A sensor cable runs up a lifting mast and over a pulley. This piece grips the cable and lets a spring keep it taut. Datum: z = 0 at the underside of a fixed cross tie, on the cable's axis, up positive.
- The tie is 40 thick, with a 14.5 mm hole that guides the piece.
- The cable is 7 mm thick and passes through without a joint.
- A cable gland, thread M16 x 1.5 and 8 long, screws in from below and grips it.
- The compression spring has an outside of 22, wire of 2, and stands 100 long between the tie and the piece, pushing down with 50 N.
- From this position the piece must move 15 down and 45 up, and stop by itself at both ends.
- It must go in from below. Dry, indoors.
- 120 a year.

Everything is round and on one axis, so this is a turned part. The spring's 50 N grows as the piece rises. It must still push 15 mm lower, so its rate is under 50 / 15 = 3.3 N/mm, and 45 mm higher it gives less than 200 N. That is little for this section, so free-cutting steel is strong enough, and zinc plating protects it.

From the bottom up: a 28 mm head, 20 long, carries the spring and takes the gland's thread. A 17 mm guide fills the spring's 18 mm inside, so the spring can't buckle. Its upper end is a shoulder at z = -45, which meets the tie after 45 mm of upward travel. Above that a 14 mm stem slides in the tie's hole.

The stem passes the tie by 20 mm and has a 12 mm groove for a retaining clip, starting at z = 55. The clip lands on the tie after 15 mm of downward travel. It goes on last, so the sleeve can enter from below.

The 9 mm bore clears the cable and leaves 1.5 mm of wall under the groove. At 180 mm long it is drilled from both ends.

The stem's 0.5 mm of play in the 40 mm tie lets the sleeve tilt 2.2 mm over its length, more than the 1 mm gap round the cable, so the cable can lean on the bore's upper mouth. A sharp edge there would chafe it, so the mouth is rounded to 1 mm.

CAD program (CadQuery, mm):

```python
"""Tension sleeve."""

from math import radians, tan
import cadquery as cq

TOP_TIE = (50, 40)
TENSION_RANGE = (-15, 45)
TENSION_SPRING = (2, 22, 100)
TENSION_D = 14
TENSION_BORE = 9
TENSION_GUIDE_D = 17
TENSION_HEAD = (28, 20)
TENSION_CLIP_Z, TENSION_END = TOP_TIE[1] - TENSION_RANGE[0], -TENSION_SPRING[2] - TENSION_HEAD[1]
FINE_PITCH = 1.5
E_CLIPS = {6: (12, 0.7), 12: (23, 1.3)}  # DIN 6799 by groove: outside, thickness

(head, length), seat = TENSION_HEAD, -TENSION_SPRING[2]

# Head, spring guide and tube
sleeve = (
    cq.Workplane("XY", origin=(0, 0, TENSION_END))
    .circle(head / 2)
    .extrude(length)
    .edges("%CIRCLE")
    .chamfer(1)
    .faces(">Z")
    .workplane()
    .circle(TENSION_GUIDE_D / 2)
    .extrude(-TENSION_RANGE[1] - seat)
    .faces(">Z")
    .workplane()
    .circle(TENSION_D / 2)
    .extrude(TENSION_CLIP_Z + 5 + TENSION_RANGE[1])
    .faces(">Z")
    .edges()
    .chamfer(0.8)
)

# Groove for the E-clip
groove = (
    cq.Workplane("XY", origin=(0, 0, TENSION_CLIP_Z))
    .circle(TENSION_D)
    .circle(12 / 2)
    .extrude(E_CLIPS[12][1] + 0.05)
)

# Stepped hole in the head that ends in the drill's point
drill = (16 - FINE_PITCH) / 2
point = drill / tan(radians(59))
socket = (
    cq.Workplane("XZ", origin=(0, 0, TENSION_END))
    .polyline([(0, 0), (16 / 2, 0), (16 / 2, 11), (drill, 11), (drill, 15), (0, 15 + point)])
    .close()
    .revolve(360, (0, 0, 0), (0, 1, 0))
)

result = (
    sleeve.cut(groove)
    .cut(socket)
    .faces(">Z")
    .workplane(origin=(0, 0, 0))
    .hole(TENSION_BORE)
    .faces(">Z")
    .edges(cq.selectors.RadiusNthSelector(0))
    .fillet(1)  # the cable can lean on the bore's upper mouth
)
```
